This part carries the four motors, the flight board and the battery of a small indoor quadcopter, 5,000 a year. Measured from the centre of its underside, with x toward the tail, the motors hang at (±31, ±34) mm on four M2 screws each, on a 9 mm circle, and each shaft end with its 2.9 mm clip rises 1.6 mm above that face; the part lies on a guard with 2 mm screws at (0, ±24.4), (-29.2, 0) and (38, 0), where a moulding stub up to 4 mm across and 0.5 mm high stands at (27.8, 0), and the board's dampers meet it 3 mm below the underside, 18 mm out on both axes, with M2 screws. A 75 g pack, 30 mm wide, lies crosswise on top under a 15 mm strap; each motor pulls up with 1.9 N at most, and hover shakes the part at 390 Hz. The guard has an air duct of 26.8 mm radius round each motor, a pylon between the ducts on each side, and notches 2.7 mm deep where the arms cross the ducts' walls. The camera hood's tab lies on top at (-29.2, 0) and takes that screw's head, and the board's boot button is pressed through the part at (12.2, 0).

Stiffness at little weight decides this part, and strap loops and board mounts should come with it. I mould it in PA6 with 30% glass.

The plate is 2.2 mm thick, with 8 mm arms. A rib 2.6 mm high and 3.8 mm wide under each arm raises its second moment from 7 to about 49 mm⁴. A brace from the spine to each arm's outer end resists twist. At 1.9 N the arm sees about 5 MPa, so strength isn't the limit.

Holes of 3.8 mm clear the shaft clips, and a pocket 0.7 mm deep clears the stub. Two bridges, 35 mm apart, leave a way of 15.6 × 3.3 mm for the strap and stand on either side of the pack; slides in the mould form it. Four studs 3 mm high take M2 brass inserts, and the ribs stay 0.4 mm short of their ends, clear of the board's mounting plane.

The part in CadQuery (millimetres):

```python
"""Deck."""

import math
import cadquery as cq

DRAFT = 1
LEAN = math.tan(math.radians(DRAFT))
ROTOR_X, ROTOR_Y = 31, 34
AXES = [(sx * ROTOR_X, sy * ROTOR_Y) for sx, sy in ((-1, -1), (-1, 1), (1, 1), (1, -1))]
THROAT_R = 26.5
PYLON_R, PYLON_FLANK = 4, 50
TAIL_HALF = 7.7
TAIL_TAPER = 6
SIDE_POSTS, REAR_POST, NOSE_BOSS, TAIL_BOSS = [(0, -24.4), (0, 24.4)], (27.8, 0), (-29.2, 0), (38, 0)
DECK_T, DECK_EDGE, DECK_LOWER_EDGE = 2.2, 0.5, 0.4
DECK_FRONT, DECK_REAR, DECK_SIDE = -31.5, 47.8, 28.6
ARM_W, BRACE_W, BRACE_ROOT = 8, 3.6, (30.5, 5.5)
BRACE_ENDS = [(35, 0), (38.4, 2.7)]  # along the arm and off it toward the spine: the brace widens toward the motor
RIB_H, ARM_RIB, ARM_RIB_END, BRACE_RIB, BRACE_RIB_FROM, RIB_CORE = 2.6, (-0.3, 3.5), 39.5, 2, 0.16, 3.6
MOTOR_PAD, MOTOR_PAD_R, CLIP_HOLE = 7.6, 3, 3.8
BRIDGE_X, BRIDGE_W, BRIDGE_H = 17.5, 3.2, 5.5
BRIDGE_L, BRIDGE_LEG, BRIDGE_TOP = 18.6, 1.5, 2.2  # takes a 15 mm battery strap
BRIDGE_BEVEL, TAIL_HOLE = 1, (44.5, 0)
CLEAR_D, SINK_D, MOTOR_SUNK = 2.2, 4, 0.1
STUD_D, STUD_H, INSERT_D, INSERT_L, INSERT_HOLE = 5.4, 3, 3, 3, 3.9
STUB_POCKET_D, STUB_POCKET_DEPTH = 4.6, 0.7  # in the underside, over the stub of the guard's sprue on the rear post
BOOT_HOLE, BOOT_HOLE_D = (12.2, 0), 3  # over the main board's boot button
MOTOR_PCD = 9
BOARD_HOLES = 25.5


def on_arm(axis, along, off=0):
    """A point by its distance along the arm to a rotor, and off the arm's middle toward the spine."""
    out = cq.Vector(*axis).normalized()
    return out * along + out.cross(cq.Vector(0, 0, math.copysign(1, axis[0] * axis[1]))) * off


def slab(points):
    """A polygon, as thick as the deck."""
    return cq.Workplane("XY").polyline([(p.x, p.y) for p in points]).close().extrude(DECK_T)


def pylon_plate(tip):
    """A blunt wedge toward each side."""
    a = math.radians(PYLON_FLANK)
    x, y = PYLON_R * math.cos(a), tip - PYLON_R + PYLON_R * math.sin(a)
    wide = (23, y - (23 - x) / math.tan(a))
    return (
        cq.Workplane("XY")
        .moveTo(-x, y)
        .threePointArc((0, tip), (x, y))
        .lineTo(wide[0], wide[1])
        .lineTo(wide[0], -wide[1])
        .lineTo(x, -y)
        .threePointArc((0, -tip), (-x, -y))
        .lineTo(-wide[0], -wide[1])
        .lineTo(-wide[0], wide[1])
        .close()
        .extrude(DECK_T)
    )


def star_plate(front, rear, side):
    """What lies between the four ducts, with rounded ends at the pylons."""
    spine = cq.Workplane("XY").center((front + rear) / 2, 0).rect(rear - front, 22).extrude(DECK_T)
    throats = cq.Workplane("XY").pushPoints(AXES).circle(THROAT_R + 0.2).extrude(DECK_T)
    return pylon_plate(side).union(spine).cut(throats)


def strip(start, end, width):
    run = end - start
    middle = start + run * 0.5
    return (
        cq.Workplane("XY", origin=middle.toTuple())
        .slot2D(run.Length + width, width, math.degrees(math.atan2(run.y, run.x)))
        .extrude(DECK_T)
    )


def motor_holes():
    return [(x + dx * MOTOR_PCD / 2, y + dy * MOTOR_PCD / 2) for x, y in AXES for dx, dy in ((1, 0), (0, 1), (-1, 0), (0, -1))]


def stack_holes(spacing):
    """A square pattern turned 45 degrees."""
    r = spacing / math.sqrt(2)
    return [(r, 0), (0, r), (-r, 0), (0, -r)]


def bridge_slot():
    """The strap's way under a bridge, drawn along X."""
    return (
        cq.Workplane("YZ", origin=(BRIDGE_X - BRIDGE_W, 0, DECK_T))
        .rect(BRIDGE_L - 2 * BRIDGE_LEG, BRIDGE_H - BRIDGE_TOP, centered=(True, False))
        .extrude(2 * BRIDGE_W)
        .edges("|X and >Z")
        .fillet(0.5)
    )


def brace_root(axis):
    x, y = axis
    return cq.Vector(math.copysign(BRACE_ROOT[0] - (x < 0) * 1.4, x), math.copysign(BRACE_ROOT[1], y), 0)


def deck_ribs():
    """The arms' ribs cross under the middle; each brace's rib runs from the duct wall into its arm's."""
    plan = cq.Workplane("XY").circle(ARM_W / 2 + 0.5).extrude(DECK_T)
    for axis in AXES:
        plan = plan.union(slab([on_arm(axis, along, ARM_RIB[k]) for along, k in ((0, 0), (ARM_RIB_END, 0), (ARM_RIB_END, 1), (0, 1))]))
        root, end = brace_root(axis), on_arm(axis, *BRACE_ENDS[1])
        plan = plan.union(strip(root + (end - root) * BRACE_RIB_FROM, end, BRACE_RIB))
    return plan.faces("<Z").wires().toPending().extrude(-RIB_H, combine=False, taper=DRAFT)


def make_deck():
    """Four braced motor arms on a spine, with two strap bridges above, and ribs and the board's studs below."""
    deck = star_plate(DECK_FRONT, ROTOR_X + 2, DECK_SIDE)
    end = TAIL_HALF - (DECK_REAR - ROTOR_X + 1) * math.tan(math.radians(TAIL_TAPER))
    tail = [(ROTOR_X - 1, -TAIL_HALF), (DECK_REAR, -end), (DECK_REAR, end), (ROTOR_X - 1, TAIL_HALF)]
    deck = deck.union(cq.Workplane("XY").polyline(tail).close().extrude(DECK_T))
    side = (MOTOR_PAD - MOTOR_PAD_R) * math.sqrt(2) + 2 * MOTOR_PAD_R
    pad = (
        cq.Workplane("XY")
        .rect(side, side)
        .extrude(DECK_T)
        .edges("|Z")
        .fillet(MOTOR_PAD_R)
        .rotate((0, 0, 0), (0, 0, 1), 45)
    )
    for x, y in AXES:
        deck = deck.union(strip(cq.Vector(0, 0, 0), cq.Vector(x * 0.93, y * 0.93, 0), ARM_W))
        root, ends = brace_root((x, y)), [on_arm((x, y), *e) for e in BRACE_ENDS]
        for e in ends:
            deck = deck.union(strip(root, e, BRACE_W))
        deck = deck.union(slab([root, *ends])).union(pad.translate((x, y, 0)))

    # corners of the windows between arms, braces and spine
    deck = (
        deck.edges("|Z")
        .filter(lambda e: 15 < abs(e.Center().x) < 29.5 and abs(e.Center().y) < 22)
        .fillet(0.6)
    )
    deck = deck.edges("|Z and >X").fillet(1.5)
    deck = deck.faces(">Z").edges().chamfer(DECK_EDGE)
    deck = deck.faces("<Z").edges().chamfer(DECK_LOWER_EDGE)

    deck = deck.union(deck_ribs())
    core = cq.Solid.makeCone(RIB_CORE / 2 + RIB_H * LEAN, RIB_CORE / 2, RIB_H, cq.Vector(0, 0, -RIB_H))
    stub_pocket = cq.Solid.makeCone(STUB_POCKET_D / 2 + 0.2, STUB_POCKET_D / 2, STUB_POCKET_DEPTH, cq.Vector(*REAR_POST, 0))
    deck = deck.cut(cq.Workplane(obj=core)).cut(cq.Workplane(obj=stub_pocket))

    bridges = (
        cq.Workplane("XY", origin=(0, 0, DECK_T - DECK_EDGE))
        .pushPoints([(-BRIDGE_X, 0), (BRIDGE_X, 0)])
        .rect(BRIDGE_W + 0.1, BRIDGE_L + 0.1)
        .extrude(BRIDGE_H + DECK_EDGE, taper=1)
    )
    deck = deck.union(bridges)
    deck = deck.faces(">Z").edges("|X").chamfer(BRIDGE_BEVEL)
    deck = deck.faces(">Z").edges("|Y").chamfer(0.4)
    slot = bridge_slot()
    deck = deck.cut(slot).cut(slot.mirror("YZ"))

    board = stack_holes(BOARD_HOLES)
    stud = cq.Solid.makeCone(STUD_D / 2 - 0.05, STUD_D / 2, STUD_H, cq.Vector(0, 0, -STUD_H))
    deck = deck.union(cq.Workplane("XY").pushPoints(board).eachpoint(lambda loc: stud.moved(loc)))
    stud_ends = cq.Workplane("XY", origin=(0, 0, -STUD_H))
    deck = deck.cut(stud_ends.pushPoints(board).circle(INSERT_D / 2).extrude(INSERT_L, combine=False))
    deck = deck.cut(stud_ends.pushPoints(board).circle(CLEAR_D / 2).extrude(INSERT_HOLE, combine=False))

    for points, diameter in ((AXES, CLIP_HOLE), ([NOSE_BOSS, TAIL_HOLE], CLEAR_D), ([BOOT_HOLE], BOOT_HOLE_D)):
        deck = deck.cut(cq.Workplane("XY").pushPoints(points).circle(diameter / 2).extrude(DECK_T))

    top = cq.Workplane("XY", origin=(0, 0, DECK_T))
    deck = deck.copyWorkplane(top).pushPoints([*SIDE_POSTS, TAIL_BOSS]).cskHole(CLEAR_D, SINK_D, 90, DECK_T)
    deck = deck.copyWorkplane(top).pushPoints(motor_holes()).cskHole(CLEAR_D, SINK_D + 2 * MOTOR_SUNK, 90, DECK_T)
    return deck


result = make_deck()
```
